Job: cover the spinning rotor of a small centrifuge, let the user see it, and hold back a loose 3 g tube at 28 m/s. Datum: rotor axis and the lid's rim plane; y rearward, millimetres.

- Spinning parts stay inside a 57 radius about the datum point.
- The body's collar, radius 70, stands inside the rim.
- Two 3.0 hinge pins, axis y 83, 4 above the rim, enter from the sides. Fixed lugs hold them at |x| 41.8 to 48.8.
- A ridge at y 87.5 to 89.5, its top 3.5 below the hinge axis, stops the lid at 90 degrees.
- A lifting spring's leg, 1.1 wire, lies at x 36.2, 2.7 above the hinge axis and 14 long. It goes slack beyond 65 degrees and must not escape.
- Catch in front: a springy rib 14 wide, tip radius 71.1, underside 3.2 below the rim. The body's notch there is 34.6 wide at the top, 24.6 at its floor.
- A switch plunger, 3 across, meets the rim at radius 70.6.
- Yearly need: 20,000.

Seeing the rotor and stopping a 1.2 J tube both point to clear polycarbonate, moulded in a polished tool with slides for the catch and pin holes.

The shell is a 2 mm dome of 70 mm outer radius that runs into a 15 degree cone. It clears the spinning parts by 11 mm, and the rim passes the collar with 0.4 mm to spare.

Each lug sits between two ears 3.3 mm thick, so the pin is held on both sides. Their 3.2 mm holes turn freely. The inner ears run on to the dome as ribs.

The spring's leg lies in a groove 6.5 mm deep. From 65 to 90 degrees the groove moves up to 6 mm off the slack leg, so the leg just stays in.

The catch is a tab with a 17 mm window. The bar below it is 1.5 mm high and has a sloped lead-in that pushes the rib aside. A raised thumb pad sits above it.

CAD program (FreeCAD, mm):

```python
"""Lid."""

import math

import FreeCAD as App
import Part
from FreeCAD import Vector

CORE_DRAFT = 0.6
BODY_R = 78
SHOULDER_R = 73.6
COLLAR_R = 70
TAB_W, TAB_END_W, TAB_H, CATCH_W, BAR_H = 33.4, 23.4, 4.7, 17, 1.5
DOME_R, LID_WALL, LEAN, OPEN = 70, 2, 15, 47.5
PAD_W, PAD_H, PAD_Z, PAD_RISE, SCOOP_R, SCOOP_Z = 34, 38, 3, 1.2, 26, 10.5
WEB_H, WEB_ANGLE, NOTCH_X, NOTCH_Y, EAR_X, EAR_T, EAR_Y = 10, 18, 41.3, 78.5, 49.2, 3.3, 70
HINGE_Y = 83
HINGE_H = 4
HEEL = 3.5
RIB_Y = 54
EAR_HOLE = 3.2
WIRE_D = 1.1
COIL_R = 2.7
COIL_PITCH = 1.2
COILS = 9
LEG = 14
COIL_X = 25

ORIGIN = Vector(0, 0, 0)
X_AXIS = Vector(1, 0, 0)
Z_AXIS = Vector(0, 0, 1)


def sin(angle):
    return math.sin(math.radians(angle))


def cos(angle):
    return math.cos(math.radians(angle))


def tan(angle):
    return math.tan(math.radians(angle))


def polar(r, angle):
    return r * cos(angle), r * sin(angle)


EAR_OUT, HEEL_Y = EAR_X + EAR_T, HINGE_Y + HEEL
WRAP = 360 * COILS + 180 - OPEN
COIL_L = COIL_PITCH * WRAP / 360


def polygon(points):
    return Part.makePolygon(points + points[:1])


def xz_face(points):
    return Part.Face(polygon([Vector(x, 0, z) for x, z in points]))


def yz_face(points):
    return Part.Face(polygon([Vector(0, y, z) for y, z in points]))


def tab(grow, z, inner_r, outer_r):
    """The lid's catch tab, hanging from z; grown, it is the notch that takes it."""
    top, end = TAB_W / 2 + grow, TAB_END_W / 2 + grow
    ring = xz_face([
        (inner_r, z),
        (inner_r + 0.1, z - TAB_H - 1),
        (outer_r, z - TAB_H - 1),
        (outer_r, z),
    ]).revolve(ORIGIN, Z_AXIS, 360)
    outline = xz_face([(-top, z), (-end, z - TAB_H), (end, z - TAB_H), (top, z)])
    return outline.extrude(Vector(0, -BODY_R, 0)).common(ring)


def drafted_block(width, length, start, end, draft):
    """A block along y from start to end, narrowing by the draft angle."""
    x, z = width / 2, length / 2
    d = (end - start) * tan(draft)
    return Part.makeWedge(-x, start, -z, -z + d, -x + d, x, end, z, z - d, x - d)


def leg_seat(x, axis_z, side, deep):
    """A grooved pad for a leg of the lid spring, above (1) or below (-1) the hinge's axis."""
    groove = drafted_block(WIRE_D + 0.3, 6, 0, deep, -CORE_DRAFT)
    seat = drafted_block(WIRE_D + 3.1, 5, -1.5, deep, CORE_DRAFT).cut(groove)
    floor = Vector(x, HINGE_Y - LEG + 3, axis_z + side * (COIL_R + WIRE_D / 2))
    seat.Placement = App.Placement(floor, App.Rotation(X_AXIS, -90 * side))
    return seat


def dome(inset):
    """A sphere on its tangent cone, so far inside the lid's outer face."""
    r = DOME_R - inset
    x, z = polar(r, LEAN)
    mid_x, mid_z = polar(r, (LEAN + 90) / 2)
    shoulder, top = Vector(x, 0, z), Vector(0, 0, r)
    lines = Part.makePolygon([top, ORIGIN, Vector(r / cos(LEAN), 0, 0), shoulder])
    arc = Part.Arc(shoulder, Vector(mid_x, 0, mid_z), top).toShape()
    return Part.Face(Part.Wire(lines.Edges + [arc])).revolve(ORIGIN, Z_AXIS, 360)


def web(inset):
    """The hinge web; its flanks lean like the dome and run out of it."""
    def section(z):
        x, y = polar((DOME_R - inset - 0.1) / cos(LEAN) - z * tan(LEAN), WEB_ANGLE)
        back = HEEL_Y + inset
        end = x - (back - y) * tan(WEB_ANGLE)
        return polygon([Vector(-x, y, z), Vector(x, y, z), Vector(end, back, z), Vector(-end, back, z)])

    height = WEB_H - inset
    return Part.makeLoft([section(0), section(height)], True)


def ears():
    """Two ears at each notch hold the pin on both sides of its lug; the inner one runs on to the dome as a rib."""
    parts = []
    for x, front, lean in (EAR_X, EAR_Y, 0.1), (NOTCH_X - EAR_T, RIB_Y, -0.1):
        side = yz_face([
            (front, 0),
            (HEEL_Y - 0.1, 0),
            (HEEL_Y, WEB_H),
            (front + 1, WEB_H),
        ]).extrude(Vector(EAR_OUT, 0, 0))
        bottom = [e for e in side.Edges if e.CenterOfMass.z < 1e-6]
        side = side.makeFillet(HEEL, [max(bottom, key=lambda e: e.CenterOfMass.y)])
        ear = xz_face([
            (x, 0),
            (x + EAR_T, 0),
            (x + EAR_T - lean, WEB_H),
            (x + lean, WEB_H),
        ]).extrude(Vector(0, HEEL_Y, 0))
        parts.append(ear.common(side))
    pin = Part.makeCylinder(EAR_HOLE / 2, EAR_OUT, Vector(0, HINGE_Y, HINGE_H), X_AXIS)
    part = parts[0].fuse(parts[1]).cut(pin)
    return part.fuse(part.mirror(ORIGIN, X_AXIS))


def catch_window():
    """The window in the lid's tab; the bar below it hooks under the rib."""
    bar, inside, outside = BAR_H - TAB_H, 1 - COLLAR_R, -SHOULDER_R - 1
    window = yz_face([(inside, bar), (outside, bar - 0.1), (outside, -0.2), (inside, -0.3)])
    window.translate(Vector(-CATCH_W / 2, 0, 0))
    return window.extrude(Vector(CATCH_W, 0, 0))


def make_lid():
    inner_r, pad_r = (DOME_R - LID_WALL) / cos(LEAN), (DOME_R + PAD_RISE) / cos(LEAN)

    # Hinge web with a notch at each side
    lid = web(0)
    for x in -EAR_OUT, NOTCH_X:
        lid = lid.cut(Part.makeBox(EAR_OUT - NOTCH_X, HEEL_Y, WEB_H, Vector(x, NOTCH_Y, 0)))
    # hollow, outside the rim's wall
    rim = Part.makeCone(DOME_R / cos(LEAN) + 0.1, DOME_R / cos(LEAN) + 0.3, WEB_H)
    lid = lid.cut(web(LID_WALL).cut(rim))

    # Ears, and a deep seat that keeps the spring's leg when the lid stands upright
    lid = lid.fuse(ears()).fuse(leg_seat(COIL_X + COIL_L, HINGE_H, 1, 6.5))
    # the dome's seam lies under the thumb pad
    lid = lid.fuse(dome(0).rotated(ORIGIN, Z_AXIS, -90))

    # Thumb pad with its hollow
    ellipse = Part.Ellipse(
        Vector(0, 0, PAD_Z + PAD_H / 2),
        Vector(PAD_W / 2, 0, PAD_Z),
        Vector(0, 0, PAD_Z),
    )
    pad = Part.Face(Part.Wire([ellipse.toShape()])).extrude(Vector(0, -BODY_R, 0))
    pad = pad.common(dome(-PAD_RISE))
    y, z = polar(SCOOP_R - PAD_RISE - 0.2, LEAN)
    scoop = Part.makeCylinder(
        SCOOP_R,
        PAD_W,
        Vector(-PAD_W / 2, SCOOP_Z * tan(LEAN) - pad_r - y, SCOOP_Z + z),
        X_AXIS,
    )
    lid = lid.fuse(pad).cut(scoop).cut(dome(LID_WALL))

    # Catch tab: the rib enters its window, over a bar with a lead-in
    lid = lid.fuse(tab(0, 0, inner_r, pad_r)).cut(catch_window())
    lead = 2 * math.degrees(math.asin(CATCH_W / 2 / inner_r))
    ramp = xz_face([
        (inner_r - 0.3, BAR_H - TAB_H - 0.3),
        (inner_r - 0.3, -TAB_H - 0.2),
        (inner_r + 1.4, -TAB_H - 0.2),
    ]).revolve(ORIGIN, Z_AXIS, lead)
    ramp = ramp.rotated(ORIGIN, Z_AXIS, -90 - lead / 2)
    return lid.cut(ramp).removeSplitter()


result = make_lid()
Part.show(result)
```
